This is the half of a toy robot's left thigh that faces the pelvis. Nearly everything that connects leg and body passes through it.

Datum: the hip axis at the leg's middle. Distances are inward, back (+y) and up (+z).

- Hip shaft: 4 mm. The pelvis ends 17.2 mm inward.
- A 3 mm steel pin, fixed to the pelvis 11 mm behind the shaft, reaches in to 7 mm. It must stop the thigh's swing at 13.4 degrees each way.
- A steel link, 5.5 by 2 mm, hangs on that pin, 10.4 to 12.4 mm inward.
- A rocker's 4 mm ball, at z = -10, 15.8 mm inward, moves the thigh fore and aft.
- A motor lead with a plug of 4.5 by 5.8 mm enters 11.2 mm before the shaft.
- Knee: a pillar about 9.2 mm across at z = -73. A 3 mm steel pin, fixed to the boot 11 mm behind it, carries the link's lower eye and passes through this half's knee wall.
- The outer half has bosses for 2.6 mm screws at (y, z) = (0, 9.2), (-9, -14) and (-1, -50).
- A trim plate, split along the seam, is cemented to the thigh's front. Its 3 mm pegs, split likewise, enter the seam at z = -42 and -58.
- A child's 20 N arrives at the knee, fore and aft.
- 100,000 a year.

The wall beside the pelvis does most of the work. It is flat, 2 mm thick, 17 mm inward, and has three openings round the hip's bore. An arc-shaped slot passes the steel pin, and its ends are the swing's stops. At the stop, 20 N x 73 mm over 11 mm is 133 N on 3 by 2 mm of ABS, or 22 MPa. That is bearable, so no separate stop is needed.

A second arc, 6 mm wide, lets the lead and its plug through at every angle. An upright slot 4.1 mm wide takes the rocker's ball: close fore and aft, free up and down.

Inside, two ribs hold the link's upper eye in line, so that the pin finds it when the leg slides on. Two slim pillars keep the link from drifting inward. The hip bore is 4.1 mm, the knee's 9.4 mm. Screw pillars with deep wells hide the heads on this side. All of it draws inward from one ABS mould.

CAD program (FreeCAD, mm):

```python
"""Left thigh inner, about the hip axis at the leg's middle. x runs outward, so places inward of there are negative."""

import FreeCAD as App
import Part
from FreeCAD import Vector
from math import acos, atan2, cos, degrees, hypot, radians, sin, tan

HIP_Z = 186
KNEE_Z = 115
THIGH = 73
STEP = degrees(acos((HIP_Z - KNEE_Z) / THIGH))  # each thigh at the end of its step: left forward, right back
WALL = 2
DRAFT = 1  # of ribs, pillars and seats
LEAN = 0.035  # of the skins at their seams: 2 degrees
SEAM = 0.02  # each rim stops short of the parting, so that the screws draw the pillars tight
CLEAR = 2.8
BOSS_D, TOWER_D, WELL_D, SEAT = 5.4, 8.4, 5.4, 2
THIGH_ROWS = [(-73, -29, 19, 23, 25, 19, 11, 17, 8), (-56, -26.5, 20, 24, 23, 15, 11, 16, 9), (-40, -25.5, 22, 24, 26, 15, 11, 15, 11),
              (-27, -25.5, 23, 25.5, 29.5, 17, 11, 15, 12), (-14, -24.5, 23, 23, 29, 16, 10, 14, 11), (0, -22, 21, 18, 27, 13, 7, 12, 7),
              (11, -15.5, 15, 15, 23, 11, 5, 11, 5), (16, -7, 7, 12, 17, 9, 2.5, 9, 2.5)]
THIGH_RAKE = 0.11  # the thigh's seam leans inward toward the hip
X, Y, Z = Vector(1, 0, 0), Vector(0, 1, 0), Vector(0, 0, 1)
SIDE = App.Placement(Vector(), App.Rotation(Y, Z, X))
FRONT = App.Placement(Vector(), App.Rotation(X, Z, -Y))
BOTH = (1, -1)


def polar(r, angle):
    return r * cos(radians(angle)), r * sin(radians(angle))


def taper(length, draft=DRAFT):
    """What a diameter loses over that length."""
    return 2 * abs(length) * tan(radians(draft))


def turned(at, way, *profile, start=Z):
    """A profile of (diameter, height), closed along the axis and revolved from the start side about the line from at along way."""
    at = Vector(*at)
    profile = [(0, profile[0][1]), *profile, (0, profile[-1][1])]
    points = [at + start * (d / 2) + way * h for d, h in profile]
    return Part.Face(Part.makePolygon(points + points[:1])).revolve(at, way, 360)


def peg(at, way, d, length, draft=DRAFT, start=Z):
    """A round feature that narrows by its draft; a negative draft widens it."""
    return turned(at, way, (d, 0), (d - 2 * length * tan(radians(draft)), length), start=start)


def outline(corners, inset=0, height=0):
    """A closed line through corners (u, v) or (u, v, radius), set in by inset."""
    points = [Vector(c[0], c[1], height) for c in corners]
    flat = [Vector(c[0], c[1], 0) for c in corners]
    hand = 1 if sum(a.cross(b).z for a, b in zip(flat, flat[1:] + flat[:1])) > 0 else -1
    bends = []
    for k, corner in enumerate(points):
        come, go = (corner - points[k - 1]).normalize(), (points[(k + 1) % len(points)] - corner).normalize()
        turn = atan2(come.cross(go).z, come.dot(go))
        p = corner + Z.cross(come + go) * (hand * inset / (1 + come.dot(go)))
        if len(corners[k]) > 2 and corners[k][2]:
            r = max(corners[k][2] - inset * hand * (1 if turn > 0 else -1), 0.2)
            run = r * tan(abs(turn) / 2)
            bends.append((p - come * run, p + (go - come).normalize() * (r / cos(turn / 2) - r), p + go * run))
        else:
            bends.append((p,))
    edges = []
    for bend, following in zip(bends, bends[1:] + bends[:1]):
        if len(bend) > 1:
            edges.append(Part.Arc(*bend).toShape())
        edges.append(Part.LineSegment(bend[-1], following[0]).toShape())
    return Part.Wire(edges)


def stepped(plane, corners, *levels):
    """A loft of one outline through levels of (height, inset)."""
    solid = Part.makeLoft([outline(corners, inset, h) for h, inset in levels], True, True)
    solid.Placement = plane
    return solid


def prism(plane, corners, start, end, draft=DRAFT):
    """An outline extruded from start to end, narrowing by its draft."""
    return stepped(plane, corners, (start, 0), (end, abs(end - start) * tan(radians(draft))))


def spindle(plane, corners, low, high, draft=DRAFT):
    """An outline extruded both ways from the parting, with draft toward each end."""
    return stepped(plane, corners, (low, taper(low, draft) / 2), (0, 0), (high, taper(high, draft) / 2))


def oblong(u0, u1, v0, v1, r=0):
    return [(u0, v0, r), (u1, v0, r), (u1, v1, r), (u0, v1, r)]


def behind(way, at, gap=SEAM):
    """All that lies behind a parting, for the half that faces along way."""
    box = Part.makeBox(400, 400, 100, Vector(-200, -200, -100))
    box.Placement = App.Placement(Vector(*at) + way * (gap / way.Length), App.Rotation(Z, way))
    return box


def tower(at, way, length=50):
    """The pillar that a screw passes through along way; its socket centres the boss that it meets at at."""
    return turned(at, way, (TOWER_D + taper(length), -length), (TOWER_D, 1), (BOSS_D + 0.5, 1), (BOSS_D + 0.2, 0))


def well(at, way, length=60):
    return turned(at, way, (WELL_D + taper(length), -length), (WELL_D, -SEAT), (CLEAR + 0.1, -SEAT), (CLEAR, 0.5))


def faceted(row, sag=1.5, crown=0.6, bulge=0.06):
    """Half a section for each side of the seam: a flat, a bevel, a crowned flank, a bevel and a flat. Every second point is an arc's handle."""
    place, v0, v1, low, high, flat0, bevel0, flat1, bevel1 = row

    def swell(a, b):
        return (a[0] + b[0]) / 2 + bulge * (b[1] - a[1]), (a[1] + b[1]) / 2 - bulge * (b[0] - a[0])

    sides = []
    for way, depth in ((1, high), (-1, low)):
        share = depth / ((low + high) / 2)
        f0, f1, w = flat0 * share, flat1 * share, depth - crown
        a, b, c, d = (f0, v0 + sag), (w, v0 + bevel0), (w, v1 - bevel1), (f1, v1 - sag)
        points = [(0, v0), (0.6 * f0, v0 + 0.6 * f0 * LEAN), a, swell(a, b), b, (w + 2 * crown, (b[1] + c[1]) / 2), c, swell(c, d), d,
                  (0.6 * f1, v1 - 0.6 * f1 * LEAN), (0, v1)]
        sides.append([Vector(way * u, v, place) for u, v in points])
    return sides[0][:-1] + sides[1][:0:-1]


def eased(rows, creases):
    """The rows with two handle rows between each pair, on curves that never overshoot and that break at the creases."""
    steps = [hypot(b[0] - a[0], max(abs(q - p) for p, q in zip(a[1:5], b[1:5]))) for a, b in zip(rows, rows[1:])]
    rates = [[(q - p) / h for p, q in zip(a, b)] for a, b, h in zip(rows, rows[1:], steps)]

    def slope(k, span):
        if k in (0, len(rows) - 1) or rows[k][0] in creases:
            other = 2 * span + 1 - k
            if other in (0, len(rows) - 1) or rows[other][0] in creases:
                return rates[span]
            return [1.5 * r - s / 2 for r, s in zip(rates[span], slope(other, span))]
        return [(p + q) / 2 if i == 0 else 2 * p * q / (p + q) if p * q > 0 else 0 for i, (p, q) in enumerate(zip(rates[k - 1], rates[k]))]

    out = [rows[0]]
    for k, h in enumerate(steps):
        out += [[v + s * h / 3 for v, s in zip(rows[k], slope(k, k))], [v - s * h / 3 for v, s in zip(rows[k + 1], slope(k + 1, k))], rows[k + 1]]
    return out


def bezier_face(poles):
    surface = Part.BezierSurface()
    surface.increase(len(poles) - 1, len(poles[0]) - 1)
    for i, row in enumerate(poles, 1):
        for j, p in enumerate(row, 1):
            surface.setPole(i, j, p)
    return surface.toShape()


def bezier_edge(poles):
    curve = Part.BezierCurve()
    curve.setPoles(poles)
    return curve.toShape()


def skin(rows, wall=0, creases=(), rake=(0, 0)):
    """A solid lofted through the rows, less wall all round.
    rake: the seam's slope, and the place where it crosses the axis."""
    net = [faceted(r) for r in eased(rows, creases)]
    n, m = len(net), len(net[0])
    for i in range(3):
        net[i] = [p + Z * (abs(p.x) * LEAN * (1 - i / 3)) for p in net[i]]
        net[-1 - i] = [p - Z * (abs(p.x) * LEAN * (1 - i / 3)) for p in net[-1 - i]]

    def set_in(i, j):
        p, normals = net[i][j], []
        for di in (d for d in BOTH if 0 <= i + d < n):
            normals += [((net[i + di][j] - p).cross(net[i][(j + dj) % m] - p) * (di * dj)).normalize() for dj in BOTH]
        end = 0 if i == 0 else 1 if i == n - 1 else None
        if end is not None:
            normals += [Vector(-LEAN * ((p.x > 0) - (p.x < 0)), 0, 1 - 2 * end).normalize()] * 2
        total = sum(normals, Vector())
        mean = Vector(total.x, total.y, total.z).normalize()
        a, b, c = [sum((v * v.dot(e) for v in normals), e * 0.02) for e in (X, Y, Z)]
        aim = (total + mean * 0.02) * wall
        q = p + Vector(aim.dot(b.cross(c)), aim.dot(c.cross(a)), aim.dot(a.cross(b))) * (1 / a.dot(b.cross(c)))
        u = 0 if j in (0, m // 2) else q.x
        return Vector(u, q.y, q.z if end is None else rows[-end][0] + (1 - 2 * end) * (wall * hypot(1, LEAN) + abs(u) * LEAN))

    if wall:
        net = [[set_in(i, j) for j in range(m)] for i in range(n)]
    net = [[Vector(p.x - rake[0] * (p.z - rake[1]), p.y, p.z) for p in row + row[:1]] for row in net]
    faces = [bezier_face([row[j:j + 3] for row in net[i:i + 4]]) for i in range(0, n - 1, 3) for j in range(0, m, 2)]
    for row in (net[0], net[-1]):
        edges = [bezier_edge(row[j:j + 3]) for j in range(0, m, 2)]
        ridge, half = Part.LineSegment(row[0], row[m // 2]).toShape(), len(edges) // 2
        faces += [Part.Face(Part.Wire([*part, ridge])) for part in (edges[:half], edges[half:])]
    shell = Part.makeShell(faces)
    shell.sewShape()
    return Part.makeSolid(shell)


def thigh_skin(wall=0):
    return skin(THIGH_ROWS, wall, creases=(-27,), rake=(THIGH_RAKE, -THIGH))


def hub(at, d, face, start, end, wall=0):
    """A joint's barrel across the limb: d wide at the seam, and bevelled from start down to a face at end."""
    rim, cap = d - 2 * wall, face - 1.2 * wall
    bend, reach = start - 0.4 * wall, end - wall
    return turned(at, X, (cap, -reach), (rim - taper(bend, 1.5), -bend), (rim, 0), (rim - taper(bend, 1.5), bend), (cap, reach))


HIP_SHAFT_D = 4
LINK_PIN_D = 3
LINK_BACK = 11
LINK_X = -12.4
ROCKER_DROP = 10
BALL_D = 4
LINK_W = 5.5
LINK_T = 2
PIVOT_PLAY = 0.1
KNEE_BORE = 9.4
WIRE_Y = -11.2
WIRE_W = 6
THIGH_IN, HIP_SEAT_R, KNEE_R, KNEE_HALF = -17, 22.5, 13, 15
THIGH_SCREWS = [(-2, 0, 9.2), (0, -9, -14), (0, -1, -50)]
THIGH_PEGS = (-42, -58)
TRIM_PEG = 3


def arc_slot(radius, angle, d, x0, x1, play=0):
    """The way of a pin of diameter d that stands at radius and angle from the hip axis, over the thigh's swing; play widens it but leaves its ends."""
    swing = STEP - degrees(play / 2 / radius)
    r = (d + play) / 2
    first, last = angle - swing, angle + swing

    def point(distance, a, ahead=0):
        return Vector(x0, *polar(distance, a)) + Vector(0, *polar(ahead, a + 90))

    edges = [Part.Arc(point(radius + r, first), point(radius + r, angle), point(radius + r, last)).toShape(),
             Part.Arc(point(radius + r, last), point(radius, last, r), point(radius - r, last)).toShape(),
             Part.Arc(point(radius - r, last), point(radius - r, angle), point(radius - r, first)).toShape(),
             Part.Arc(point(radius - r, first), point(radius, first, -r), point(radius + r, first)).toShape()]
    return Part.Face(Part.Wire(edges)).extrude(X * (x1 - x0))


def knee_notch(grow):
    return peg((grow - KNEE_HALF, 0, -THIGH), -X, 2 * (KNEE_R + 1.8 + grow), 20, -2, start=-Z)


def hip_seat(grow):
    return peg((THIGH_IN + grow, 0, 0), -X, 2 * (HIP_SEAT_R + grow), 16, -12)


def thigh_body():
    thigh = thigh_skin().cut([knee_notch(0), hip_seat(0)])
    return thigh.fuse(hub((0, 0, -THIGH), 2 * KNEE_R, 2 * KNEE_R - 1.2, KNEE_HALF - 0.5, KNEE_HALF - 0.1))


def thigh_room():
    opening = [(-4.5, -5), (-4.5, -16), (24, -16), (24, 5), (0, 5)]
    knee = App.Placement(Vector(0, 0, -THIGH), SIDE.Rotation)
    room = thigh_skin(WALL).cut([knee_notch(WALL), hip_seat(WALL)])
    return room.fuse([hub((0, 0, -THIGH), 2 * KNEE_R, 2 * KNEE_R - 2, KNEE_HALF - 2, KNEE_HALF - 0.2, WALL), spindle(knee, opening, -12.9, 12.9)])


def make_left_thigh_inner():
    outside = thigh_body().cut([well(p, X) for p in THIGH_SCREWS])
    inside = thigh_room().fuse(behind(Vector(-1, 0, -THIGH_RAKE), (0, 0, -THIGH)))

    pillars = [tower(p, X) for p in THIGH_SCREWS]
    pillars.append(peg((-11, 0, 0), -X, 7, 12, -DRAFT))  # hip bearing
    pillars += [peg((LINK_X - 0.3, LINK_BACK, z), -X, 2.6, 40, -0.55) for z in (-12, -54)]  # they guide the link
    pillars.append(prism(SIDE, oblong(-3.2, 3.2, 12, 15), -17, -9.8))  # it ties the upper pillar to the wall
    sides = [LINK_BACK - 0.15 + k * (LINK_W / 2 + 0.25) for k in BOTH]  # two ribs hold the link's upper eye in line with its pin
    pillars += [prism(SIDE, oblong(y, y + 1.5 * k, -14, -10), -17, LINK_X + LINK_T + 0.6, 0.55) for y, k in zip(sides, BOTH)]
    inside = inside.cut(pillars)

    openings = [peg((0, 0, 0), -X, HIP_SHAFT_D + PIVOT_PLAY, 25, 0), peg((0, 0, -THIGH), -X, KNEE_BORE, 16, 0)]
    openings.append(prism(SIDE, oblong(8.4, 15, -THIGH - 4.8, -THIGH + 4.8), -10, -15.5, 0))
    r = TRIM_PEG / 2 + 0.1
    notch = [(-r, -r, r - 0.1), (-r, r, r - 0.1), (r, r + 0.05), (r, -r - 0.05)]  # it opens toward the seam and takes the plate's peg
    openings += [prism(FRONT, notch, 21, 32, 0).translated(Vector(-THIGH_RAKE * (z + THIGH), 0, z)) for z in THIGH_PEGS]
    openings += [arc_slot(LINK_BACK, 0, LINK_PIN_D + 0.1, -18, -14, 0.2), arc_slot(-WIRE_Y, 180, WIRE_W, -18, -14)]
    ball = (BALL_D + PIVOT_PLAY) / 2
    openings.append(prism(SIDE, oblong(-ball, ball, -ROCKER_DROP - 2.9, -ROCKER_DROP + 2.5, 1), -18, -14, 0))
    inside = inside.fuse(openings)

    return outside.cut(inside).removeSplitter()


result = make_left_thigh_inner()
Part.show(result)
```
